This is the turning part of a quarter-turn gas cock, 5,000 a year. Heights are on its axis from the body's flange face, positive toward the outlet.

- Seat in the brass body: a taper of 1 in 6, 9.5 mm across at -13 and 11.5 mm at -1.
- Gas enters from one side through a 4 mm hole at -7.5 and leaves at the wide end, into a chamber 13 mm across.
- A coil spring, 8.6 mm inside, stands on the wide end at +2 and presses with 26 N.
- The narrow end leaves through an 8 mm hole, from -17.3 to -22, which must not leak.
- A hand grip with an 8 mm bore starts at -22. Its 2.5 mm cross pin, at -31 and parallel to the inlet when open, turns this part.
- It must shut at 90 degrees, tight at 15 kPa, and turn with under 0.5 N m.
- It may sink 2 mm as it wears. A push on the grip must not unseat it.

A lapped taper takes up its own wear, so the seal depends on the fit and the spring. The part is turned from brass C360 and lapped in its own body.

Its cone runs from -14 to -2. It stands out of the seat at the narrow end and stops inside it at the wide end, so wear leaves no step to stop it sinking. A 4 mm port goes right through and meets a 5 mm bore from the wide end. At 90 degrees about 4 mm of solid brass lies between port and inlet edges.

The stem is 7.94 mm across. An O-ring groove with a 6.4 mm root squeezes a 1 mm cord by 20% in the 8 mm hole. The cross pin works in a lengthwise slot, 2.7 mm wide, with room for 2 mm of sinking and 0.5 mm the other way. The grip therefore turns the plug but can't lift it. An 8.2 mm pilot centres the spring.

The model, in OpenSCAD:

```openscad
// Plug.

$fn = 96;

PLAY = 0.06;
TAPER = 1 / 6;
RECESS_D = 9.5;
SEAT_FROM = -13;
// the cone stands out of its seat at the small end and under it at the large one
PLUG_FROM = -14;
PLUG_TO = -2;
PLUG_END = 2;
TAKE_UP = 2;
FLOAT = 0.5;
GAS_WAY = 4;
GAS_WAY_AT = -7.5;
PLUG_BORE = 5;
STEM_D = 8;
STEM_END = -36.5;
CENTRE_DEEP = 1.8;
GLAND_ROOT = 6.4;
GLAND_AT = -19;
GLAND_W = 1.5;
CROSS_PIN_AT = -31;
PIN_SLOT_W = 2.7;  // the grip bears on the barrel and turns the plug by this slot, so a push can't lift the plug
PIN_SLOT_AT = CROSS_PIN_AT + (TAKE_UP - FLOAT) / 2;
PILOT_D = 8.2;
PILOT_L = 1.5;
eps = 0.01;

function plug_radius(z) = (RECESS_D + TAPER * (z - SEAT_FROM)) / 2;

stem = (STEM_D - PLAY) / 2;
head = plug_radius(PLUG_TO);
top = PLUG_END + PILOT_L;

// A blind hole from z = 0 down, with the point of a 140 degree drill.
module drilled(d, deep) {
    rotate_extrude()
        polygon([[0, eps], [d / 2, eps], [d / 2, -deep], [0, -deep - d / 2 * tan(20)]]);
}

// A slot along y, by the distance between the centres of its ends.
module slot(centres, w) {
    hull()
        for (y = [-centres / 2, centres / 2])
            translate([0, y]) circle(d = w);
}

difference() {
    rotate_extrude()
        polygon([
            [0, STEM_END + CENTRE_DEEP],
            [CENTRE_DEEP * tan(30), STEM_END],
            [stem - 0.5, STEM_END],
            [stem, STEM_END + 0.5],
            [stem, GLAND_AT - GLAND_W / 2],
            [GLAND_ROOT / 2, GLAND_AT - GLAND_W / 2],
            [GLAND_ROOT / 2, GLAND_AT + GLAND_W / 2],
            [stem, GLAND_AT + GLAND_W / 2],
            [stem, PLUG_FROM],
            [plug_radius(PLUG_FROM), PLUG_FROM],
            [head, PLUG_TO],
            [head, PLUG_END],
            [PILOT_D / 2, PLUG_END],
            [PILOT_D / 2, top],
            [0, top]
        ]);

    translate([0, 0, top])
        drilled(PLUG_BORE, top - GAS_WAY_AT + GAS_WAY / 2);

    rotate([90, 0, 90])
        linear_extrude(2 * head, center = true) {
            translate([0, GAS_WAY_AT])
                circle(d = GAS_WAY);  // right through, so that the plug works either way round
            translate([0, PIN_SLOT_AT])
                slot(TAKE_UP + FLOAT, PIN_SLOT_W);
        }
}
```
